- Holds the air inside the upper link of an inflatable robot arm. A stiff tube round it carries the bending.
- Datum: the shoulder of the plug at one end.
- Each end closes on a polyethylene plug with a round lip, 28.4 mm across and 6 mm long. The plugs' shoulders face each other, 85 mm apart.
- The stiff tube has a 29.4 mm bore and is slid over after the ends are sealed.
- Pressure is 30 kPa, held for long periods. The air comes in through one plug.
- Room temperature, no sunlight.
- Five a year.

Film that seals to polyethylene plugs should be polyethylene too, so this is LDPE. Blown film tube has no lengthwise seam to leak, and only needs cutting to 85 mm. It then meets both shoulders and covers the full 6 mm of each lip for the heat seal.

The wall is 0.1 mm. That makes the tube 28.6 mm across and leaves 0.4 mm all round, so the seals pass into the stiff tube without scraping. Under pressure the film needs to stretch by only 0.8 / 28.6 = 2.8 % to bear on the tube, which then takes the load. Until it does, the hoop stress is 0.03 × 14.3 / 0.1 = 4.3 MPa, under half of what LDPE yields at.

The model, in build123d:

```python
"""Upper bladder."""

from build123d import *

UPPER_L = 190  # shoulder axis to elbow axis
LINK_D = 30
SLEEVE_T = 0.3
SLEEVE_ID = LINK_D - 2 * SLEEVE_T
BLADDER_T = 0.1
BLADDER_D = SLEEVE_ID - 0.8  # its seals pass into the sleeve with room, and it swells onto the sleeve at 30 kPa
LINK_START = 33  # from a joint axis to the end of a link
UPPER_SLEEVE_L = UPPER_L - 2 * LINK_START
END_PLUG_L, PORT_PLUG_L = 13, 26
LIP_D = BLADDER_D - 2 * BLADDER_T


def bladder_length(sleeve_length):
    return sleeve_length - END_PLUG_L - PORT_PLUG_L


length = UPPER_SLEEVE_L

with BuildPart() as film:
    with BuildSketch(Plane.YZ):
        Circle(BLADDER_D / 2)
        Circle(LIP_D / 2, mode=Mode.SUBTRACT)
    extrude(amount=bladder_length(length))

result = film.part
```
